Design the last gear before the reducer that tilts a robot's wrist. It bolts to the reducer's input flange, Ø69.97 with six M6 threads on Ø50, and that input carries it without another bearing. An idler with 68 teeth of module 2.5 drives it on 175 mm centres, with teeth reaching from the flange's end face to 20 mm beyond it. A cover leaves a radius of 96 mm round the axis and 23 mm beyond the flange face. The face of the wrist's fork lies 8 mm behind the flange face. The tooth force peaks at 1,430 N and the speed at about 1,100 rpm, in grease. Teeth can be hobbed and hardened here, not ground. We need 200 a year.

With 175 mm centres the pair has 140 teeth, which leaves 72 for this gear. Its tip diameter is 185 mm, so it clears the cover's 96 mm radius by 3.5 mm.

The gear hangs on the flange alone, so it is kept short: a flat disc 22 mm thick that ends level with the idler's teeth. Two of those millimetres reach back over the flange as a ground Ø70 recess, which centres it. Six M6 screws clamp it, with heads sunk 9 mm so that nothing stands out toward the cover. A Ø30 hole goes through the middle.

The blank is turned from 16MnCr5, then drilled, hobbed and case-hardened. Hard flanks resist wear without grinding, and teeth cut 0.1 mm thin leave room for distortion from the hardening.

CAD program (FreeCAD, mm):

```python
"""Wrist wheel. z runs from the reducer's output face toward the cover; the input flange's end face is at z = 68."""

import math
import FreeCAD as App
import Part
from FreeCAD import Vector

CLEAR = {3: 3.4, 4: 4.5, 5: 5.5, 6: 6.6, 8: 9, 10: 11, 12: 13.5, 16: 17.5, 20: 22}
COUNTERBORE = {5: 9.5, 6: 11, 8: 14.5, 10: 17.5, 12: 20, 16: 26}
MODULE, BACKLASH = 2.5, 0.1      # the flanks stay as hobbed and hardened, where a gear grinder would finish them
WHEEL_5_TEETH = 72
INPUT_FLANGE = 10
INPUT_5 = (70, 58, (6, 50, 6))


def polar(r, angle, z=0):
    return Vector(r * math.cos(math.radians(angle)), r * math.sin(math.radians(angle)), z)


def ring(circle, count, z=0):
    return [polar(circle / 2, 360 * k / count, z) for k in range(count)]


PZ = Vector(0, 0, 1)


def teeth(z, count):
    """Involute teeth of 20 degrees, one of them on the plane's x."""
    pitch_r = MODULE * count / 2
    base_r, tip_r, root_r = pitch_r * math.cos(math.radians(20)), pitch_r + MODULE, pitch_r - 1.25 * MODULE
    unrolled = lambda r: math.tan(math.acos(base_r / r)) - math.acos(base_r / r)
    half = lambda r: math.degrees((math.pi * MODULE / 2 - BACKLASH) / 2 / pitch_r + unrolled(pitch_r) - unrolled(r))
    flank = [root_r, (2 * root_r + tip_r) / 3, tip_r]
    edges = []
    for k in range(count):
        here, following = 360 * k / count, 360 * (k + 1) / count
        rising = [polar(r, here - half(r), z) for r in flank]
        falling = [polar(r, here + half(r), z) for r in flank[::-1]]
        edges += [Part.Arc(*rising).toShape(),
                  Part.LineSegment(rising[-1], falling[0]).toShape(),
                  Part.Arc(*falling).toShape(),
                  Part.LineSegment(falling[-1], polar(root_r, following - half(root_r), z)).toShape()]
    return Part.Face(Part.Wire(edges))


def turned(points):
    """A turned body along z from its section (r, z)."""
    section = [Vector(r, 0, z) for r, z in points]
    return Part.Face(Part.makePolygon(section + section[:1])).revolve(Vector(0, 0, 0), PZ, 360)


WHEEL_5_TEETH_AT = (66, 88)
first, last = WHEEL_5_TEETH_AT
tip_r = MODULE * (WHEEL_5_TEETH + 2) / 2
seat_r, seat_z = INPUT_5[0] / 2, INPUT_5[1] + INPUT_FLANGE
bore_r = 30 / 2
edge = 0.5
proud = 1      # the blank's chamfers run on past the tips, which the teeth then trim

blank = turned([
    (tip_r - edge, first), (tip_r + proud, first + edge + proud),
    (tip_r + proud, last - edge - proud), (tip_r - edge, last),
    (bore_r + edge, last), (bore_r, last - edge),
    (bore_r, seat_z + edge), (bore_r + edge, seat_z),
    (seat_r, seat_z), (seat_r, first + edge), (seat_r + edge, first),
])
# half a pitch round, so that the blank's seam falls in a gap and leaves the tooth chamfers whole
blank.rotate(Vector(0, 0, 0), PZ, 180 / WHEEL_5_TEETH)

wheel = blank.common(teeth(first, WHEEL_5_TEETH).extrude(PZ * (last - first)))

# M6 clearance holes, counterbored from the top face
depth, sunk = 20, 9
holes = [Part.makeCylinder(CLEAR[6] / 2, depth, p) for p in ring(*INPUT_5[2][1:], last - depth)]
heads = [Part.makeCylinder(COUNTERBORE[6] / 2, sunk, p) for p in ring(*INPUT_5[2][1:], last - sunk)]

result = wheel.cut(holes + heads).removeSplitter()
Part.show(result)
```
